A grapple shell needs a cutting edge that also carries its teeth. Side plates 20 mm thick, with inner faces 740 mm apart, hold it at both ends, and a 10 mm skin is welded along its top, set 11 mm in from the outer face. Cast tooth holders, 112 mm high at a pitch of 200, are welded on the outer face and reach below the lower edge. The worst load is 93 kN square to the edge's face, at the tip of a middle tooth, 156 mm below the lower edge. It digs in rubble, and the shell may be up to 900 mm wide. Plan for 300 a year.

The skin is too thin to hold a tooth, so the lip must carry the load to the side plates as a beam. Simply supported on their centres, 760 mm apart, it sees 93 kN × 760 / 4 = 17.7 kNm.

A section of 156 by 32 mm, less its bevel, bends with about 730 MPa. The load also twists the lip, as the tooth's tip lies 234 mm below its mid-height: 93 kN × 234 = 21.8 kNm, half to each end, gives about 260 MPa of shear. Together that is √(730² + 3 × 260²) = 860 MPa. Structural steel would yield; wear steel of 450 HB, with a yield point of about 1200 MPa, stands it and keeps its edge. The height also gives the 112 mm tooth holders a full seat.

At 800 mm long it stands 10 mm beyond each side plate, so it cuts the way for them.

The inner lower corner is bevelled at 30 degrees and leaves a land of 16 mm, sharp enough to dig and thick enough not to chip. The blank is plasma-cut from 32 mm plate, and only this bevel is milled.

CAD program (OpenSCAD, mm):

```openscad
// Lip.

$fn = 96;

LIP_T = 32;
LIP_H = 156;
LIP_L = 800;
LIP_LAND = 16;
LIP_ANGLE = 30;
LIP_BEVEL = [LIP_T - LIP_LAND, (LIP_T - LIP_LAND) / tan(LIP_ANGLE)];
LIP_SECTION = [[0, 0], [0, LIP_H], [-LIP_T, LIP_H], [-LIP_T, LIP_BEVEL[1]], [LIP_BEVEL[0] - LIP_T, 0]];

module lip() {
    linear_extrude(height = LIP_L, center = true)
        polygon(LIP_SECTION);
}

lip();
```
